Every motor has to carry its ratings and serial number where a fitter can read them from above.

- Place: the top flat of the motor's body, 49.2 mm wide and 57 mm long. The surface is the painted edge of a stack of steel sheets, so it is finely ridged.
- The joints to the end brackets, at both ends of the flat, must stay uncovered.
- It has to stay legible and stuck under coolant splash, oil and wiping, on a body that runs hot under load.
- Nothing may stand out far enough to catch a cloth.
- No holes may be made in the body, which is sealed.
- One per motor, 30,000 a year.

With no holes allowed, the plate must be stuck on. Polyester film withstands oil, coolant and warmth far better than paper does, and self-adhesive stock can be cut on a simple steel-rule die.

I make it 49 x 53 mm, nearly the whole flat, to give the print as much room as possible. The 53 mm side lies along the shaft and leaves 4 mm in all for the two bracket joints. Across the flat only 0.1 mm is left at each side, so it must be applied against a guide.

The corners have 2 mm radius, because a sharp corner is where a wiped label starts to peel. At 0.25 mm thick it bridges the ridges between sheets without showing them in the print, and stands too low to catch.

The model, in build123d:

```python
"""Rating label."""

from build123d import *

LABEL = (49, 53, 0.25)


def square_of(pitch):
    return [(x * pitch / 2, y * pitch / 2) for x, y in ((1, 1), (-1, 1), (-1, -1), (1, -1))]


def outline(corners, plane=Plane.XY):
    """A sketch through corners (u, v) or (u, v, radius)."""
    with BuildSketch(plane) as sketch:
        Polygon(*(c[:2] for c in corners), align=None)
        for u, v, radius in (c for c in corners if len(c) > 2):
            fillet(sketch.vertices().sort_by_distance((u, v, 0))[0], radius)
    return sketch.sketch


LABEL_OUTLINE = [(x * LABEL[0], y * LABEL[1], 2) for x, y in square_of(1)]

with BuildPart() as label:
    extrude(outline(LABEL_OUTLINE), LABEL[2])

result = label.part
```
